All controls of a driverless truck, about 5 kg, are to be wired on the bench and slid in from the front as one unit; 150 a year. Measure across from the truck's middle, back from the nose and up from the floor. The plate stands between a deck at 357 and a shelf at 742, with its face at 172 back. M5 screws hold it at 194 back: at 130 and 225 right in the deck, at 40 left and 200 right in the shelf. Over the deck a ring of screw heads, 8 high, reaches 52 mm to either side of the middle, and a bundle of moving leads rises there at 204 back. A valve's knob ends at 186 back. The units fill the width from 85 left to 265 right; between their two lower rows, heights 480 to 513 are free for cables to pass through. A computer gives off 25 W, and there is no fan.

The plate carries units, spreads their heat and must slide into a fixed gap. I choose 3 mm 5052 aluminium: it conducts heat well, bends without cracking and is light to lift in. It is laser-cut, with a 34 mm flange bent back at top and foot for the screws.

It is 384 mm high in a gap of 385, so it slides in, and washers under the shelf take up the last millimetre. The flanges lie above and below the valve's knob; the web itself stays 11 mm clear of it.

At the lower left a corner 155 wide and 35 high is cut from web and flange. It steps over the screw heads and the moving leads.

Three slots of 93 × 25 mm lie in the free band at height 497 and leave about 4 mm above and below for grommets. Units are screwed on from the front only, so 22 holes take M4 clinch nuts; four more in the flanges take M5.

CAD program (build123d, mm):

```python
"""Electronics plate. x runs right from the truck's middle, y back from the plate's face (172 behind the nose), z up from the deck (357 above the floor)."""

from build123d import *

DECK_Z = 347
DECK_T = 10
DECK_TOP = DECK_Z + DECK_T
SHELF_Z = 742
PANEL_Y, PANEL_T, PANEL_X0, PANEL_X1, PANEL_FLANGE, PANEL_ARCH = 172, 3, -85, 265, 34, (70, 392)
PANEL_BOLT_Y, PANEL_FOOT_BOLTS, PANEL_TOP_BOLTS, PANEL_SLOT_Z, PANEL_SLOTS = 194, (130, 225), (-40, 200), 497, (-15, 90, 195)
PANEL_SLOT, PANEL_PACKING = (93, 25), 1
PANEL_TOP = SHELF_Z - PANEL_PACKING
DIN_RAIL_X = 162
DIN_RAIL_Z = 684
DIN_RAIL_BOLTS = 150
BOARD_AT = (-13, 684)
BOARD_BOLTS = (126, 74)
FUSE_BLOCK = (100, 56, 45), (4, 2, 20)
CONTACTOR = (62, 56, 56), (3, 2, 20)
SERVO_DRIVE = ((76, 84, 42), (3, 2, 24))
COMPUTER = (140, 84, 50), (6, 1, 22)
PRECHARGE, PRECHARGE_X = ((16, 56, 56), (1, 3, 16)), -10.5
SAFETY_RELAY, SAFETY_RELAY_AT = ((20, 76, 56), (1, 5, 14)), (178, 425)
POWER_ROW_Z, DRIVE_ROW_Z, EAR_OUT = 440, 567, 7
FUSE_X, CONTACTOR_X, DRIVE_X, COMPUTER_X = 48, (-50, 135, 220), (-40, 50), 180  # main, charging and pump contactor
PANEL_UNITS = [(FUSE_BLOCK, FUSE_X, POWER_ROW_Z), *[(CONTACTOR, x, POWER_ROW_Z) for x in CONTACTOR_X],
               *[(SERVO_DRIVE, x, DRIVE_ROW_Z) for x in DRIVE_X], (COMPUTER, COMPUTER_X, DRIVE_ROW_Z), (PRECHARGE, PRECHARGE_X, POWER_ROW_Z), (SAFETY_RELAY, *SAFETY_RELAY_AT)]
TIE_BAR_Z = 630
TIE_BAR_BOLTS = [(PANEL_X0 + 8, TIE_BAR_Z), (PANEL_X1 - 8, TIE_BAR_Z)]
LOOP_X = 74
LOOP_CLAMP_BOLTS = 20
CLEAR = {3: 3.4, 4: 4.5, 5: 5.5, 6: 6.6, 8: 9, 10: 11}  # ISO 273
CLINCH = {4: (5.4, 7.9, 2), 5: (6.4, 8.7, 2), 6: (8.7, 11, 4)}  # hole, body, height
SIDES = (-1, 1)
CUT = Mode.SUBTRACT


def corners(w, h, x=0, y=0):
    return [(x + i * w / 2, y + j * h / 2) for i in SIDES for j in SIDES]


def down(x, y, z):
    return Pos(x, y, z) * Rot(180, 0, 0)


def aft(x, y, z):
    return Pos(x, y, z) * Rot(-90, 0, 0)


UNIT_BOLTS = [(x, z + s * (unit[0][1] / 2 + EAR_OUT)) for unit, x, z in PANEL_UNITS for s in SIDES]
RAIL_BOLTS = [(DIN_RAIL_X + s * DIN_RAIL_BOLTS / 2, DIN_RAIL_Z) for s in SIDES]


def peg(d, h, *places, mode=Mode.ADD):
    with Locations(*(places or [(0, 0, 0)])):
        Cylinder(d / 2, h, align=(Align.CENTER, Align.CENTER, Align.MIN), mode=mode)


def bore(d, h, *places):
    peg(d, h, *places, mode=CUT)


def bent(t, r, *points):
    """The section of a sheet along these points of its middle line, bent to the inside radius r."""
    with BuildSketch() as sketch:
        with BuildLine():
            FilletPolyline(*points, radius=r + t / 2)
        trace(line_width=t)
    return sketch.sketch


t, height, (arch_x, arch_z) = PANEL_T / 2, PANEL_TOP - DECK_TOP, PANEL_ARCH
on_face = lambda places: [aft(x, 0, z - DECK_TOP) for x, z in places]
with BuildPart() as p:
    extrude(Plane.YZ.offset(PANEL_X0) * bent(PANEL_T, PANEL_T, (PANEL_FLANGE, t), (t, t), (t, height - t), (PANEL_FLANGE, height - t)), PANEL_X1 - PANEL_X0, dir=(1, 0, 0))
    with BuildSketch(Plane.XZ):
        with Locations((PANEL_X0, 0)):
            RectangleRounded(2 * (arch_x - PANEL_X0), 2 * (arch_z - DECK_TOP), 10)
    extrude(amount=-PANEL_FLANGE, mode=CUT)
    with BuildSketch(Plane.XZ):
        with Locations(*[(x, PANEL_SLOT_Z - DECK_TOP) for x in PANEL_SLOTS]):
            SlotOverall(*PANEL_SLOT)
    extrude(amount=-PANEL_T, mode=CUT)
    bore(CLINCH[4][0], PANEL_T, *on_face(UNIT_BOLTS + RAIL_BOLTS + TIE_BAR_BOLTS))
    bore(CLEAR[4], PANEL_T, *on_face([(LOOP_X + s * LOOP_CLAMP_BOLTS / 2, TIE_BAR_Z) for s in SIDES]))
    bore(4.2, PANEL_T, *on_face(corners(*BOARD_BOLTS, *BOARD_AT)))
    bore(CLINCH[5][0], PANEL_T, *[(x, PANEL_BOLT_Y - PANEL_Y, 0) for x in PANEL_FOOT_BOLTS], *[down(x, PANEL_BOLT_Y - PANEL_Y, height) for x in PANEL_TOP_BOLTS])

result = p.part
```
